A machine cabinet of 2 mm sheet has a door that lies flush in its side. Behind the opening, a sheet-metal stop frame carries a soft hollow seal against the door's inner face. This part sets the distance between the cabinet's side and that stop frame.

- The door opening is 608 mm wide and 742 mm high.
- The seal is 5.5 mm high when free and should be squeezed by 1.5 mm.
- Two hinges are held by four M4 screws that pass through the side, this part and the stop frame. They lie 15 mm behind the opening's rear edge, 94, 124, 618 and 648 mm above its lower edge.
- Inside the cabinet, 25 mm is free round the opening. At the upper front corner the side ends in a slope of 48° to the horizontal, which starts 38 mm ahead of the opening and 12 mm below its top.
- IP54. 300 a year.

The door's inner face is level with the side's, so the gap to the stop frame equals this part's thickness: 5.5 − 1.5 = 4 mm. One flat frame of 4 mm S235 gives that gap all round, and closes the way between side and stop frame without a row of separate washers. Cold-rolled DC01 is normally made only up to 3 mm.

Its window is the door opening, 608 × 742 mm, so nothing reaches into the seal's space. The frame is 24 mm wide, just inside the free 25 mm. The hinge holes, 4.5 mm, then have 9 mm from their centres to the outer edge.

A square outer corner would stick out past the cabinet's slope at the upper front. A 35 mm chamfer clears it, and all four corners have the same one. Everything is laser cut in one go, then the frame is welded to the side and powder coated with it.

CAD program (build123d, mm):

```python
"""Door spacer. Behind the side lie a spacer and on it the stop, which carries the seal.

Drawn flat: x runs toward the cabinet's rear, y up from the floor, and z = 0 lies against the side.
The opening's lower edge is at y = 179, and its rear edge at x = 431.
"""

from types import SimpleNamespace as Sizes
from build123d import *

CLEAR = {3: 3.4, 4: 4.5, 5: 5.5, 6: 6.6, 8: 9, 10: 11, 12: 13.5}
CABINET = Sizes(half=198, t=2, front=-237, rear=686, bevel=20, waist=917, slope=48, top=1200, back=150, deck=950, knee=90, foot=26, foot_y=(-200, 170), bolts=(-140, 110), rear_bolts=146)
DOOR = Sizes(y=(-177, 431), z=(179, 921), gap=2, hinges=(288, 812), locks=(269, 719), lock_y=-124, ribs=(-80, 300), rib=(20, 14, 660))
DOOR_FRAME = Sizes(out=24, reach=12, corner=35, spacer=4, seal=(3, 11, 5.5))  # the hollow seal lies from 3 to 11 inside the opening, and is 5.5 high
HINGE = Sizes(leaf=25, length=52, t=4, knuckle=10, screws=(16, 15))
X = Vector(1, 0, 0)
Z = Vector(0, 0, 1)
SIDES = (-1, 1)


def frame(at, z, x=None):
    return Plane(Vector(at), x_dir=x, z_dir=z).location


def outline(points, plane=Plane.XY):
    """A sketch through corners (u, v), (u, v, radius) or (u, v, -chamfer)."""
    with BuildSketch() as sketch:
        area = sum(p[0] * q[1] - q[0] * p[1] for p, q in zip(points, points[1:] + points[:1]))
        Polygon(*[p[:2] for p in (points if area > 0 else points[::-1])], align=None)
        for u, v, size in (p for p in points if len(p) > 2 and p[2]):
            corner = sketch.vertices().sort_by_distance((u, v, 0))[0]
            fillet(corner, size) if size > 0 else chamfer(corner, -size)
    return plane * sketch.sketch


def section(points):
    """The half section of a round piece, through corners (diameter, z)."""
    return outline([(p[0] / 2, *p[1:]) for p in points], Plane.XZ)


def rectangle(u0, u1, v0, v1, corner=0, plane=Plane.XY):
    return outline([(u0, v0, corner), (u1, v0, corner), (u1, v1, corner), (u0, v1, corner)], plane)


def on_face(points, z, up=1):
    """Places on a face that looks up or down."""
    return [frame((x, y, z), Z * up, X) for x, y in points]


def plain(places, d, depth, bore=None, sink=0, ream=False, through=True):
    """A pattern of drilled holes; bore is a counterbore's diameter and depth, sink a countersink's diameter."""
    return Sizes(places=places, d=d, depth=depth, thread=0, bore=bore, sink=sink, ream=ream, through=through)


def drill(*patterns):
    for h in patterns:
        lead, end = 1 if h.sink else 0.1, h.thread or h.depth
        top = [(h.bore[0], lead), (h.bore[0], -h.bore[1]), (h.d, -h.bore[1])] if h.bore else [(h.sink + 2 * lead, lead), (h.d, (h.d - h.sink) / 2)] if h.sink else [(h.d, lead)]
        core = [(h.d - h.pitch, -end), (h.d - h.pitch, -h.depth)] if h.depth > end else []
        tool = Solid.revolve(section([(0, lead), *top, (h.d, -end), *core, (0, -h.depth)]).face(), 360, Axis.Z)
        with Locations(*h.places):
            add(tool, mode=Mode.SUBTRACT)


CLINCH_HOLE = 5.4


def plate(sketch, t, patterns=(), windows=()):
    with BuildPart() as piece:
        extrude(sketch, t)
        for window in windows:
            extrude(window, t, mode=Mode.SUBTRACT)
        drill(*patterns)
    return piece.part


HINGE_Y = DOOR.y[1] - DOOR.gap / 2


def hinge_screws(side):
    return [(HINGE_Y + side * HINGE.screws[0], z + s * HINGE.screws[1]) for z in DOOR.hinges for s in SIDES]


def clinch_holes(points, t):
    return [plain(on_face(points, t), CLINCH_HOLE, t)]


def door_opening(inset, corner=1):
    return rectangle(DOOR.y[0] + inset, DOOR.y[1] - inset, DOOR.z[0] + inset, DOOR.z[1] - inset, corner)


stop = False

f, t = DOOR_FRAME, CABINET.t if stop else DOOR_FRAME.spacer
holes = clinch_holes(hinge_screws(1), t) if stop else [plain(on_face(hinge_screws(1), t), CLEAR[4], t)]

result = plate(door_opening(-f.out, -f.corner), t, holes, [door_opening(f.reach * stop, 2)])
```
